We need the bracket that holds the stepper motor of a lead screw in a benchtop wafer machine. Datum: the floor plate's top, straight below the screw's axis, which lies 30 mm up.

- Motor: 42.3 mm square, 0.39 kg, pilot 22 mm across and 2 mm high, four M3 threads 5 mm deep on a 31 mm square. Its peak torque is 0.4 N m.
- A flexible coupling, 19 mm across, begins 12.5 mm beyond the motor's face. It passes no thrust.
- The floor is an 8 mm aluminium plate. It may be drilled and is reached from below.
- After a motor change the shaft must return to the same line.
- Room: 34 mm to each side of the axis and 60 mm above the floor.

The machine works in a cleanroom, so nothing may flake. Make 60 a year.

The mount has to hold a pilot in line with an axis and return there after service. I mill it from 6061 as one upright plate, 52 wide, 51 high and 8 thick. At 60 a year that needs no tooling, and bore and foot come out parallel to each other.

The 22.05 bore takes the motor's pilot, with a 0.5 lead-in. Four 3.4 holes lie on the 31 square. With a thickness of 8, M3 x 12 screws reach 4 into the motor's 5 of thread, and 4.5 remain to the coupling.

Two M4 threads in the foot, 22 apart, take screws from below. The peak torque loads them with 0.4 / 0.022 = 18 N, which is little. Two 3.03 holes, 42 apart, slip over dowels in the floor and bring the mount back to its line. The upper corners are rounded to 6.

CAD program (CadQuery, mm):

```python
"""Motor mount."""

import cadquery as cq

PITCH = {2: 0.4, 3: 0.5, 4: 0.7, 5: 0.8, 6: 1, 8: 1, 10: 0.75}  # M8 and M10 are fine
CLEAR = {2: 2.4, 3: 3.4, 4: 4.5, 5: 5.5}
DOWEL_SLIP = 3.03
DOWEL_PILOT = 2.8
LEAD_IN = 0.5
BASE_Z, BASE_T = 5, 8
FLOOR = BASE_Z + BASE_T
SCREW_Z = 43
AXIS_H = SCREW_Z - FLOOR
MOUNT_T = 8
HOUSING_X = 28
HOUSING_SCREW_X = 11
HOUSING_DOWEL_X = 21
MOTOR_HOLES = 31
MOTOR_PILOT = 22

screws = [(-HOUSING_SCREW_X, 0), (HOUSING_SCREW_X, 0)]
dowels = [(-HOUSING_DOWEL_X, 0), (HOUSING_DOWEL_X, 0)]

# Plate with the motor's pilot bore and screw holes
part = (
    cq.Workplane("XY")
    .box(2 * (HOUSING_X - 2), MOUNT_T, AXIS_H + 21, centered=(True, True, False))
    .edges("|Y and >Z")
    .fillet(6)
    .faces("<Y")
    .workplane(origin=(0, 0, AXIS_H))
    .rarray(MOTOR_HOLES, MOTOR_HOLES, 2, 2)
    .hole(CLEAR[3])
    .faces("<Y")
    .workplane(origin=(0, 0, AXIS_H))
    .hole(MOTOR_PILOT + 0.05)
    .faces("<Y")
    .edges(cq.selectors.RadiusNthSelector(-1))
    .chamfer(LEAD_IN)
)

# Dowel holes in the foot
part = (
    part.faces("<Z")
    .workplane(origin=(0, 0, 0))
    .pushPoints(dowels)
    .hole(DOWEL_SLIP, 6)
    .faces("<Z")
    .edges("%CIRCLE")
    .chamfer(0.3)
    .faces("<Z")
    .workplane(origin=(0, 0, 0))
    .pushPoints(dowels)
    .hole(DOWEL_PILOT, 6 + 0.6)
)

# Tapped M4 holes in the foot
part = (
    part.faces("<Z")
    .workplane(origin=(0, 0, 0))
    .pushPoints(screws)
    .hole(4, 9.5)
    .faces("<Z")
    .workplane(origin=(0, 0, 0))
    .pushPoints(screws)
    .hole(4 - PITCH[4], 9.5 + 3 * PITCH[4])
)

result = part
```
